Four of these iron bodies, end to end over 144 mm, carry the magnets of a ten-pole rotor and close the magnetic path beneath them, which makes 48,000 a year. Each slides onto a ground shaft seat of 24.045 mm with a keyway 4 mm wide, whose floor is 10.2 mm from the axis, and carries ten bonded arc magnets, 30.5° wide, 35.8 mm long and of 19.25 mm inner radius, which must stay evenly spaced. At each end of the row a brass balance ring, pressed onto the same seat, bears on the cores. At peak each core passes 4.8 N·m to the shaft, at speeds up to 6000 rpm.

The field under the magnets is nearly steady, so the core can be solid, and a shape with ribs and a key that is constant along its length can be pressed from iron powder and sintered without any cutting. At 36 mm high, four cores fill the length, and each is 0.2 mm longer than its magnets, so end clamping never bears on those.

The outside is 38.4 mm, which leaves 0.05 mm for glue. Ten ribs, 1.6 mm wide and 0.8 mm high, stand in the 1.85 mm gaps between the magnets and space them while the glue cures. The iron under a magnet is 7.1 mm thick, more than half a pole's width of 6.0 mm, so it doesn't choke the flux.

The key is pressed in one with the core, 3.8 mm wide. At 4.8 N·m its flank presses with about 11 MPa. The bore is 0.1 mm over the seat, so the core slides on.

The part in CadQuery (millimetres):

```python
"""Rotor core."""

import cadquery as cq

ROTOR_L = 144
CORE_D = 38.4
BALANCE_BORE, BALANCE_FIT, CORE_PLAY = 24, 0.045, 0.1  # on one seat: the balance rings grip, the cores slide
CORE_SEAT = BALANCE_BORE + BALANCE_FIT
POLES = 10
MAGNET_ROWS = 4
ROW_L = ROTOR_L / MAGNET_ROWS
POLE_RIB_W, POLE_RIB_H = 1.6, 0.8
KEY_W = 4
KEY_H = 1.5
KEY_PLAY = 0.2

ribs = (  # ribs that space the magnets
    cq.Workplane("XY")
    .polarArray(CORE_D / 2, 0, 360, POLES)
    .rect(2 * POLE_RIB_H, POLE_RIB_W)
    .extrude(ROW_L)
    .edges("|Z")
    .fillet(0.3)
)

key = (
    cq.Workplane("XY")
    .center(0, BALANCE_BORE / 2)
    .rect(KEY_W - KEY_PLAY, 2 * KEY_H)
    .extrude(ROW_L)
    .edges("|Z")
    .fillet(0.3)
)

core = (
    cq.Workplane("XY")
    .circle(CORE_D / 2)
    .circle((CORE_SEAT + CORE_PLAY) / 2)
    .extrude(ROW_L)
    .union(ribs)
    .union(key)
)

result = core
```
